Front closure for the wrist of a welding robot. It clamps a bearing, holds a seal, and keeps the gears' grease in and the spatter out.

Datum: the wrist body's flat front face and the shaft's axis, y left, z up. The face reaches from y −49 to 71 and z −58 to 58, with well-rounded corners. Its M5 threads, 11 deep, are at y −32 and 54, z ±43. In its 72 mm bore lies the outer bearing ring, 2.5 mm behind the face. A ground shim of about 0.5 mm, 66 by 72, goes in front of it and must be pressed home.

The shaft is 60 mm in diameter, turns at up to 100 rpm, and needs a 60 × 68 × 4 lip seal. Its 94 mm flange begins 8 mm in front of the face. For setting zero, a 5 mm key must find a slot here, at 43.5 mm radius straight below the axis.

The gears push the shaft outward with up to 371 N. Make 300 a year.

There is 8 mm between body and flange, and the plate has to fill most of it, so I make it 7 mm thick and leave 1 mm of air. It is milled from 6061 on both sides, tumbled and anodised.

A spigot of 71.9 mm centres it in the body's bore. It is 2 mm long, so that the shim fills the rest and takes the clamp, and its length need not be held to hundredths. The 371 N goes through this rim to four M5 screws, under 120 N each.

The seal's seat is bored 68 mm from behind, 7 deep, and a lip of 61 mm bore in front keeps the seal in and spatter off it.

The screw heads are partly sunk, with 3 mm left under them. The innermost heads pass the turning flange by 2 mm. Round the flange the face stands 1 mm proud, 108 mm across. The key's slot is 2 mm deep.

The part in build123d (millimetres):

```python
"""Wrist plate, in the frame of its link, the wrist: x forward from the wrist's centre, y left, z up. The body's front face lies at x = 84."""

import math
from dataclasses import dataclass
from build123d import *

STOCK = 3
LEAD = 0.5
EASY = 0.12
CLEAR = {3: 3.4, 4: 4.5, 5: 5.5, 6: 6.6, 8: 9, 10: 11, 12: 13.5}
CAP_HEAD = {3: (5.5, 2.5), 4: (7, 3), 5: (8.5, 4), 6: (10, 5), 8: (13, 6), 10: (16, 8), 12: (18, 10)}  # ISO 4762: head, key
CENTRE = ((0, 0),)
ZERO_KEY = 5
WAYS = {"+X": (1, 0, 0), "-X": (-1, 0, 0), "+Y": (0, 1, 0), "-Y": (0, -1, 0), "+Z": (0, 0, 1), "-Z": (0, 0, -1)}


def facing(way, x=0.0, y=0.0, z=0.0):
    """The plane through a point that looks that way. Its own x is the link's x, or its y if it looks along x."""
    return Plane((x, y, z), x_dir=(0, 1, 0) if "X" in way else (1, 0, 0), z_dir=WAYS[way])


def polar(r, angle):
    return r * math.cos(math.radians(angle)), r * math.sin(math.radians(angle))


def grid(us, vs):
    return tuple((u, v) for u in us for v in vs)


def box_corners(u0, u1, v0, v1, r):
    return (u0, v0, r), (u1, v0, r), (u1, v1, r), (u0, v1, r)


def swung(corners, angle):
    """Corners turned about the origin."""
    c, s = polar(1, angle)
    return tuple((c * u - s * v, s * u + c * v, *r) for u, v, *r in corners)


@dataclass(frozen=True)
class Seat:
    """A round machined face or bore: from stock above the plane to depth below it, outside inner. cored: what is open already."""

    plane: Plane
    d: float
    depth: float = 0
    stock: float = STOCK + 1
    inner: float = 0
    cored: float = 0
    fit: bool = False
    points: tuple = CENTRE


@dataclass(frozen=True)
class Pocket:
    """A machined flat or pocket inside corners (u, v, radius), moved out by grow. open: it has no wall, and is faced."""

    plane: Plane
    corners: tuple
    depth: float = 0
    stock: float = STOCK + 1
    grow: float = 0
    open: bool = False


@dataclass(frozen=True)
class Holes:
    """Drilled holes. pitch: tapped to depth. sink: a counterbore (d, depth). cone: a countersink. flat: no drill point. stock: what stands above the plane."""

    plane: Plane
    points: tuple
    d: float
    depth: float
    pitch: float = 0
    through: bool = False
    sink: tuple = ()
    ream: bool = False
    flat: bool = False
    stock: float = 0
    cone: float = 0


def clearance(plane, points, size, depth, sink=0, **more):
    return Holes(plane, points, CLEAR[size], depth, through=True, sink=(CAP_HEAD[size][0] + 1, sink) if sink else (), **more)


def zero_slot(plane, r, angle, depth):
    """The slot for the key, from the radius r outward."""
    return Pocket(plane, swung(box_corners(r, r + 9, -ZERO_KEY / 2, ZERO_KEY / 2, 2), angle), depth, 0)


THIN_BEARING = (55, 72, 9)  # 71811: bore, outside, width
FORK_MID = 11
WRIST_HALF = 60
WRIST_END = 84
PLATE_T = 7
TOOL_D = 94
PLATE_SPIGOT = WRIST_END - 2
SHAFT_SEAL = (60, 68, 4)
PLATE = box_corners(FORK_MID - WRIST_HALF, FORK_MID + WRIST_HALF, -58, 58, 26)
PLATE_RING = (108, 1)  # stands round the flange
PLATE_BOLTS = grid((FORK_MID - 43, FORK_MID + 43), (-43, 43))
WRIST_FACE = facing("+X", WRIST_END)
TWIST_ZERO = (TOOL_D / 2 - 3.5, 270)  # radius and angle of the key's slots
PLATE_CUTS = {
    "Seal seat": Seat(facing("-X", PLATE_SPIGOT), SHAFT_SEAL[1], 7, 0, fit=True),
    "Shaft hole": Seat(facing("-X", WRIST_END + 5), SHAFT_SEAL[0] + 1, 3, 0),
    "Round the ring": Seat(WRIST_FACE.offset(PLATE_T), 170, PLATE_RING[1], 0, inner=PLATE_RING[0]),
    "Screw holes": clearance(facing("+X", WRIST_END + PLATE_T), PLATE_BOLTS, 5, PLATE_T, 4),
    "Zero slot": zero_slot(WRIST_FACE.offset(PLATE_T), *TWIST_ZERO, 2),
}


def outline(corners, grow=0.0):
    """A flat outline through corners (u, v) or (u, v, radius), moved out by grow."""
    points = [Vector(*c[:2]) for c in corners]
    sense = math.copysign(1, sum(a.cross(b).Z for a, b in zip(points, points[1:] + points[:1])))
    bends = []
    for k, corner in enumerate(corners):
        a, b = (points[k] - points[k - 1]).normalized(), (points[(k + 1) % len(points)] - points[k]).normalized()
        turn = math.atan2(a.cross(b).Z, a.dot(b))
        out = (Vector(a.Y, -a.X) + Vector(b.Y, -b.X)).normalized() * sense
        at = points[k] + out * (grow / math.cos(turn / 2))
        r = max(corner[2] + grow * sense * math.copysign(1, turn), 1) if len(corner) > 2 else 0
        reach = r * abs(math.tan(turn / 2))
        bends.append((at - a * reach, at + (b - a) * (r * math.tan(abs(turn) / 4) / (2 * math.cos(turn / 2))), at + b * reach))
    edges = []
    for before, bend in zip(bends[-1:] + bends, bends):
        edges.append(Edge.make_line(before[2], bend[0]))
        if (bend[0] - bend[2]).length > 1e-6:
            edges.append(Edge.make_three_point_arc(*bend))
    face = Face(Wire(edges))
    return face if face.normal_at().Z > 0 else -face


def prism(plane, corners, height, grow=0.0, taper=0.0, edge=0.0):
    """An outline drawn out of its plane, with draft, and rounded at its far end."""
    with BuildPart() as part:
        extrude(plane * outline(corners, grow), height, plane.z_dir, taper=taper)
        if edge:
            fillet(part.faces().filter_by(plane).sort_by(Axis(plane.origin, plane.z_dir))[-1].edges(), edge)
    return part.part


def turned(profile, plane=Plane.XY):
    """A solid of revolution about the plane's normal. profile: (diameter, height) or (diameter, height, radius)."""
    face = Plane.XZ * outline([(p[0] / 2, *p[1:]) for p in profile])
    return plane * Solid.revolve(face, 360, Axis.Z)


def rod(plane, d, low, high, d_high=None):
    return turned([(0, low), (d, low), (d_high or d, high), (0, high)], plane)


def at_points(plane, points):
    return [plane.shift_origin(plane.from_local_coords(Vector(u, v))) for u, v in points]


def drill_depths(holes):
    """How deep the full size goes, the drill's size, and how deep its shoulder goes."""
    if holes.pitch:
        core = round(holes.d - holes.pitch + 0.01, 1)
        return (holes.depth + 2 * holes.pitch, core, holes.depth + 4 * holes.pitch) if holes.through else (holes.depth, core, holes.depth + 3 * holes.pitch)
    if holes.ream:
        return (holes.depth + 1, holes.d - 0.2, holes.depth + 2) if holes.through else (holes.depth, holes.d - 0.2, holes.depth + 1.5)
    return holes.depth + holes.through, holes.d, holes.depth + holes.through


def cutter(feature):
    """What a machined feature takes away."""
    if isinstance(feature, Pocket):
        return [prism(feature.plane.offset(-feature.depth), feature.corners, feature.depth + feature.stock, feature.grow)]
    if isinstance(feature, Seat):
        d, top = feature.d, feature.stock
        wall = [(d, -LEAD), (d + 2 * LEAD, 0)] + ([(d + 2 * LEAD, top)] if top else []) if feature.fit else [(d, top)]
        profile = [(feature.inner, -feature.depth), (d, -feature.depth), *wall, (feature.inner, top)]
    else:
        full, drill, shoulder = drill_depths(feature)
        profile = [(0, -shoulder - (0.3 * drill if drill <= 25 and not feature.flat else 0)), (drill, -shoulder)]
        profile += [(drill, -full), (feature.d, -full)] if drill < feature.d else []
        if feature.sink:
            profile += [(feature.d, -feature.sink[1]), (feature.sink[0], -feature.sink[1]), (feature.sink[0], feature.stock)]
        elif feature.cone:
            profile += [(feature.d, (feature.d - feature.cone) / 2), (feature.cone, 0)]
        else:
            profile += [(feature.d, feature.stock)]
        profile += [(0, feature.stock)]
    return [turned(profile, plane) for plane in at_points(feature.plane, feature.points)]


def machine(cuts):
    """Cuts flats, then seats, then holes out of the part that is being built."""
    for kind in (Pocket, Seat, Holes):
        if tools := [tool for feature in cuts.values() if isinstance(feature, kind) for tool in cutter(feature)]:
            add(tools, mode=Mode.SUBTRACT)


with BuildPart() as plate:
    add(prism(WRIST_FACE, PLATE, PLATE_T))
    add(rod(WRIST_FACE, THIN_BEARING[1] - EASY, PLATE_SPIGOT - WRIST_END, 0))
    machine(PLATE_CUTS)

result = plate.part
```
